Design the lid that closes a mower's battery bay from below and carries the 0.74 kg pack. 20,000 a year.

Datum: middle of the bay, on the chassis' flat underside; Y to the rear, Z up.
- Bay: 137 × 73 mm, corners R5.
- Foam gasket round it: 3.5 mm wide, 2 mm thick, to be squeezed to 1.3 mm. Splash-proof.
- Pilot holes for 3.5 mm screws: (±78.5, ±28), (0, −44.5), (±49, 44.5).
- A finger recess for the carrying handle, 86 mm wide, starts at Y = 40 and must stay open. No screw can stand there.
- Pack: 135 × 71 mm, its underside at Z = 1.7. A pull strap, 15 mm wide and 2.4 mm thick, lies under it along Y from −28 to 28, centred on X = 11.
- Nothing may hang lower than Z = −13, because of the lawn.

The owner opens it with a screwdriver.

A flat plate, 168 × 97 × 2.5 mm, covers bay, gasket and screws. It is moulded in PC-ABS, which is tough enough for knocks from below.

Seven pads 1.3 mm high stand round the screw holes and meet the chassis, so the gasket is squeezed to 1.3 mm however hard the owner tightens. A spigot 3 mm high, with 0.2 mm of play a side, centres cover and gasket in the bay.

The notch for the fingers starts at Y = 40.5, so the plate backs the gasket's full width and takes only 0.5 mm from the recess. That leaves 98 mm between screws. A rib 5.5 mm deep and 150 mm long runs under the gasket's line there and passes both screws, so the plate bends less and keeps the foam pressed. It ends 9.3 mm under the chassis, inside the 13 mm allowed.

The pack stands on ribs 3 mm high. The strap lies between two of them, and the cross ribs are interrupted for it.

The part in build123d (millimetres):

```python
"""Battery cover. Z = 0 is the face under the gasket."""

import math
from build123d import *

WALL = 2.5
DRAFT = 1
SIDES = (1, -1)
BIG_CLEAR_D = 4
RECESS_W = 86
RECESS_Y = 91
BAY_W = 137
BAY_L = 73
BAY_R = 5
BAY_Y = 51
STRAP_X = 11
STRAP_W = 15
HATCH_W = 168
HATCH_L = 97
HATCH_SCREWS = (157, 56)
HATCH_MID = 44.5
GASKET_W = 3.5
GASKET_GAP = 1.3
HATCH_RIB_L, HATCH_RIB_T, HATCH_RIB_H = 150, 1.8, 5.5


def oblong(width, length, radius, x=0, y=0):
    """The corners of a rounded rectangle."""
    return [(x + i * width / 2, y + j * length / 2, radius) for i, j in ((1, -1), (1, 1), (-1, 1), (-1, -1))]


def corners(size, x=0, y=0):
    return [c[:2] for c in oblong(*size, 0, x, y)]


def outline(corners, z=0, grow=0):
    """Lines and corner arcs through (x, y, radius), offset outward by grow."""
    arcs = []
    for before, corner, after in zip([corners[-1], *corners], corners, [*corners[1:], corners[0]]):
        at = Vector(*corner[:2], z)
        u, v = (at - Vector(*before[:2], z)).normalized(), (Vector(*after[:2], z) - at).normalized()
        turn = math.atan2(u.cross(v).Z, u.dot(v))
        out = Vector(u.Y + v.Y, -u.X - v.X).normalized()
        at += out * (grow / math.cos(turn / 2))
        radius = max(corner[2] + (grow if turn > 0 else -grow), 0.3)
        leg = radius * abs(math.tan(turn / 2))
        arcs.append((at - u * leg, at - out * math.copysign(radius / math.cos(turn / 2) - radius, turn), at + v * leg))
    return Wire([edge for arc, following in zip(arcs, [*arcs[1:], arcs[0]]) for edge in (Edge.make_three_point_arc(*arc), Edge.make_line(arc[2], following[0]))])


def slope(degrees):
    return math.tan(math.radians(degrees))


def prism(corners, z0, z1, grow=0, draft=DRAFT):
    """An outline drawn from z0 to z1; it narrows on the way by its draft."""
    if not draft:
        return Solid.extrude(Face(outline(corners, z0, grow)), (0, 0, z1 - z0))
    return Solid.make_loft([outline(corners, z0, grow), outline(corners, z1, grow - abs(z1 - z0) * slope(draft))], ruled=True)


def peg(d, z0, z1, x=0, y=0, draft=DRAFT):
    """A boss or core pin, d across at z0; it narrows toward z1 by its draft."""
    if not draft:
        return Solid.make_cylinder(d / 2, abs(z1 - z0), Plane((x, y, min(z0, z1))))
    return Solid.make_loft([Wire.make_circle(r, Plane((x, y, z))) for r, z in ((d / 2, z0), (d / 2 - abs(z1 - z0) * slope(draft), z1))])


def wedge(root, tip):
    """The flat-sided solid between two like polygons."""
    sides = [(root[k - 1], root[k], tip[k], tip[k - 1]) for k in range(len(root))]
    return Solid(Shell([Face(Wire.make_polygon(points)) for points in (root, tip, *sides)]))


def rib(width, length, z0, z1, x=0, y=0, draft=DRAFT):
    """A rib or pad with square corners, width by length at its root z0."""
    less = 2 * abs(z1 - z0) * slope(draft)
    return wedge(*([(*c[:2], z) for c in oblong(width - k, length - k, 0, x, y)] for z, k in ((z0, 0), (z1, less))))


def hatch_screws(y=0):
    return [*corners(HATCH_SCREWS, 0, y), (0, y - HATCH_MID), *((side * (RECESS_W / 2 + 6), y + HATCH_MID) for side in SIDES)]


screws = hatch_screws()
with BuildPart() as cover:
    add(prism(oblong(HATCH_W, HATCH_L, 8), 0, -WALL))
    add(prism(oblong(RECESS_W, 40, 6, y=RECESS_Y - BAY_Y + 20.5), 0, -WALL, draft=-DRAFT), mode=Mode.SUBTRACT)
    add([peg(7, 0, GASKET_GAP, x, y) for x, y in screws])
    # a spigot that centres it and the gasket, and ribs that the pack stands on
    add(prism(oblong(BAY_W, BAY_L, BAY_R), 0, 3, -0.2) - prism(oblong(BAY_W, BAY_L, BAY_R), 0, 3, -2, -DRAFT))
    add([*(rib(1.8, BAY_L - 2, 0, 3, x) for x in range(-44, 45, 22)), *(rib(BAY_W - 2, 1.8, 0, 3, 0, y) - rib(STRAP_W + 5.5, 4, 0, 3, STRAP_X, y, 0) for y in (-14, 14))])
    # a rib backs the gasket along the finger recess, where no screw can stand
    add(rib(HATCH_RIB_L, HATCH_RIB_T, -WALL, -WALL - HATCH_RIB_H, 0, (BAY_L + GASKET_W) / 2))
    add([peg(BIG_CLEAR_D, -WALL, GASKET_GAP, x, y, 0) for x, y in screws], mode=Mode.SUBTRACT)

result = cover.part
```
